In a hollow robot wrist, one side of the bend axis is a ball bearing, and a small bevel pinion shaft runs through the middle of it. We need the part that carries both.

Datum: outer face of the wrist's left ear, z outward along the bend axis.

- Ear: bore 32 H7, four M4 threads on a 48 circle at 45 degrees.
- Ball bearing 60 x 75 x 7, inner ring from z 5 to 12. Its seat is in another casting, the forearm's cheek, so bore and ear never line up exactly. That seat has a floor at z 5, with a hole of 71 through it.
- Pinion shaft of 8 in two 608 bearings (22 x 7), z −1 to 6 and 12 to 19. The inner one comes in from the wrist's side, the outer one from outside.
- A belt pulley turns from z 16.8 outward, hollow to 30 diameter; belt pull about 100 N at z 21.
- Radial load on the large bearing about 350 N.
- Grease inside, 300 a year.

Three bearings share one axis here, so the part is turned from C45 and its seats are ground. Steel keeps the thin seats round.

The pinion's seats are 21.99, a press fit. Between them the bore narrows to 19, from z 6 to 12, which gives each bearing a shoulder and sets their centres 13 apart. The nose, 28 across, ends at z 19 and passes inside the pulley with 1 of gap; its wall round the outer bearing is 3.

The large bearing sits on 60.01 against a collar of 64 that ends at z 14, which leaves 2.8 before the pulley.

The pilot in the ear is only 31.88, so it has 0.12 of play. The cheek's bearing can then place the trunnion before the four screws are tightened; a close pilot would force two castings into line and load the bearing. Along the axis the bearing needs a gap too: its outer ring begins at z 5, and a seat with its floor at z 5 leaves none. If the ear lay only 0.1 too far in, the screws would pull the ring against that floor and load the bearing endways. The forearm's designer is therefore asked to bore the cheek's seat 0.5 deeper, to z 4.5, which leaves its floor 2.5 thick. The trunnion's collar keeps the bearing at z 5 to 12, so the ring stands 0.5 clear of the deeper floor; it needs no stop there, as the bend drive on the other side already holds the wrist along the axis. The M4 heads are sunk 5 deep and stay below the collar's face.

The part in CadQuery (millimetres):

```python
"""Wrist trunnion."""

import cadquery as cq

SLIP = 0.04
BEARING_FIT = 0.01
CLEAR = {3: 3.4, 4: 4.5, 5: 5.5, 6: 6.6, 8: 9, 10: 11, 12: 13.5, 16: 18}
BELT_Y = 73
EAR_LEFT = 55

CHEEK_BEARING = (60, 75, 7)
WHEEL_HUB_Z = 1
TRUNNION_L, TRUNNION_NOSE, PINION_SEAT, PINION_BEARINGS = 12, BELT_Y + WHEEL_HUB_Z - EAR_LEFT, 22 - BEARING_FIT, (-1, 12)

EDGE = 0.3  # chamfer of the square edges
SPIGOT_R = (32 - 3 * SLIP) / 2
BEARING_R = (CHEEK_BEARING[0] + BEARING_FIT) / 2
FLANGE_R, FLANGE_TOP = 64 / 2, TRUNNION_L + 2
NOSE_R = 28 / 2
SEAT_R = PINION_SEAT / 2
BORE_R = 19 / 2
SEAT_LOW, SEAT_HIGH = PINION_BEARINGS[0] + 7, PINION_BEARINGS[1]

# The half section (radius, z)
TRUNNION = [
    # spigot
    (SPIGOT_R - EDGE, -2),
    (SPIGOT_R, -2 + EDGE),
    (SPIGOT_R, 0),
    # cheek bearing seat
    (BEARING_R - EDGE, 0),
    (BEARING_R, EDGE),
    (BEARING_R, TRUNNION_L),
    # flange
    (FLANGE_R - EDGE, TRUNNION_L),
    (FLANGE_R, TRUNNION_L + EDGE),
    (FLANGE_R, FLANGE_TOP - EDGE),
    (FLANGE_R - EDGE, FLANGE_TOP),
    # nose
    (NOSE_R, FLANGE_TOP),
    (NOSE_R, TRUNNION_NOSE - EDGE),
    (NOSE_R - EDGE, TRUNNION_NOSE),
    # pinion bearing seats, with a shoulder between them
    (SEAT_R + EDGE, TRUNNION_NOSE),
    (SEAT_R, TRUNNION_NOSE - EDGE),
    (SEAT_R, SEAT_HIGH),
    (BORE_R + EDGE, SEAT_HIGH),
    (BORE_R, SEAT_HIGH - EDGE),
    (BORE_R, SEAT_LOW + EDGE),
    (BORE_R + EDGE, SEAT_LOW),
    (SEAT_R, SEAT_LOW),
    (SEAT_R, -2 + EDGE),
    (SEAT_R + EDGE, -2),
]

trunnion = cq.Workplane("XZ").polyline(TRUNNION).close().revolve(360, (0, 0, 0), (0, 1, 0))

result = (
    trunnion
    .copyWorkplane(cq.Workplane("XY", origin=(0, 0, FLANGE_TOP)))
    .polarArray(48 / 2, 45, 360, 4)
    .cboreHole(CLEAR[4], 8, FLANGE_TOP - 9)
)
```
